The cable bundle of our robot rises through its swing axis, and its upper end has to turn with the turret so that a loop below takes up the twist of 170° each way. We need a small holder for it. Coordinates are from the swing axis and the mounting face.

The bundle is 21 mm thick and runs on the axis. It passes down into a fixed tube, 49 mm bore, whose top is at z 212; the twist should start inside this tube, below about z 190. The turret's cable tray has an upright lip, face at y −15, with M5 nuts at x 18.5, z 244 and z 264. The upper nut also takes the bundle's clip. Between tray and tube, from z 216 to 224, a rubber seal that turns with the turret closes round bundle and holder; its slot for the holder is 14 mm wide, with its back at y −15. The load is only the pull of the loop, a few tens of newtons. It's dry inside. 2,000 pieces a year, and cheap, please.

A flat strip does this job, because the lip already stands upright beside the bundle. I cut it by laser from 3 mm S235 and don't bend it; tumbling takes off the burrs that would cut wires, and zinc keeps off rust.

With its back on the lip, the strip's front lies at y −12, 1.5 mm from the bundle. It is 14 mm wide, to fill the seal's slot, and hangs to z 176, which is 36 mm inside the tube. Its far corners are 16.6 mm from the axis, so nearly 8 mm stay free to the tube's wall.

Two pairs of round notches, at z 190 and 206, keep cable ties from sliding. Two ties hold the bundle against turning better than one. The notches leave 10 mm of width.

At the top, from 5 mm above the seal, the strip widens to one side to reach both nuts, with 5.5 mm holes, and a 6 mm radius eases the step.

The part in build123d (millimetres):

```python
"""Cable mast, drawn lying flat: x is the brief's x, y is its height z, and z runs from the strip's front (the brief's y -12) to its back (y -15)."""

import math
from build123d import *

def polar(radius, angle, centre=(0, 0)):
    return centre[0] + radius * math.cos(math.radians(angle)), centre[1] + radius * math.sin(math.radians(angle))


def circle_of(count, diameter, start=0, centre=(0, 0)):
    return [polar(diameter / 2, start + 360 * k / count, centre) for k in range(count)]


CLEAR = {3: 3.4, 4: 4.5, 5: 5.5, 6: 6.6, 8: 9, 10: 11, 12: 13.5, 16: 18}
PLATE_T = 3
TRUNK_D = 21
CLIP_T = 1.5
CLIP_LEG = 6.5


def clip_reach(d):
    return d / 2 + CLIP_T + CLIP_LEG


TRUNK_CLIP_Z = 264
MAST_W = 14
MAST_TIES = (190, 206)
MAST_SCREWS = [(clip_reach(TRUNK_D), z) for z in (TRUNK_CLIP_Z, TRUNK_CLIP_Z - 20)]


def tangent_points(circles):
    """For each circle of an outline: where the tangent arrives, the middle of its arc, and where the next one leaves."""
    normals = []
    for (x0, y0, r0), (x1, y1, r1) in zip(circles, circles[1:] + circles[:1]):
        normals.append(math.degrees(math.atan2(y1 - y0, x1 - x0) - math.acos((r0 - r1) / math.hypot(x1 - x0, y1 - y0))))
    arcs = []
    for (x, y, r), arrive, leave in zip(circles, normals[-1:] + normals, normals):
        turn = (leave - arrive) % 360 if r > 0 else -((arrive - leave) % 360)
        arcs.append([polar(r, arrive + part * turn, (x, y)) for part in (0, 0.5, 1)])
    return arcs


def outline(circles, plane=Plane.XY, inset=0):
    """The face inside an outline of circles and tangents."""
    circles = [(x, y, r - inset) for x, y, r in circles]
    if len(circles) == 1:
        return plane * Face(Wire.make_circle(circles[0][2], Plane((*circles[0][:2], 0))))
    arcs, edges = tangent_points(circles), []
    for arc, following in zip(arcs, arcs[1:] + arcs[:1]):
        edges += [Edge.make_three_point_arc(*arc), Edge.make_line(arc[2], following[0])]
    return plane * Face(Wire(edges))


def pierce(points, d):
    with Locations(points):
        Circle(d / 2, mode=Mode.SUBTRACT)


(x, high), (_, low) = MAST_SCREWS
side = MAST_W / 2
with BuildPart() as mast:
    with BuildSketch():
        add(outline([(0, MAST_TIES[0] - 7, side), (side + 6, low - 15, -6), (x + 5, low - 5, 4), (x + 5, high + 5, 4), (4 - side, high + 5, 4)]))
        pierce(MAST_SCREWS, CLEAR[5])
        pierce([at for z in MAST_TIES for at in circle_of(2, MAST_W + 2, 0, (0, z))], 6)  # notches for the ties
    extrude(amount=PLATE_T)

result = mast.part
```
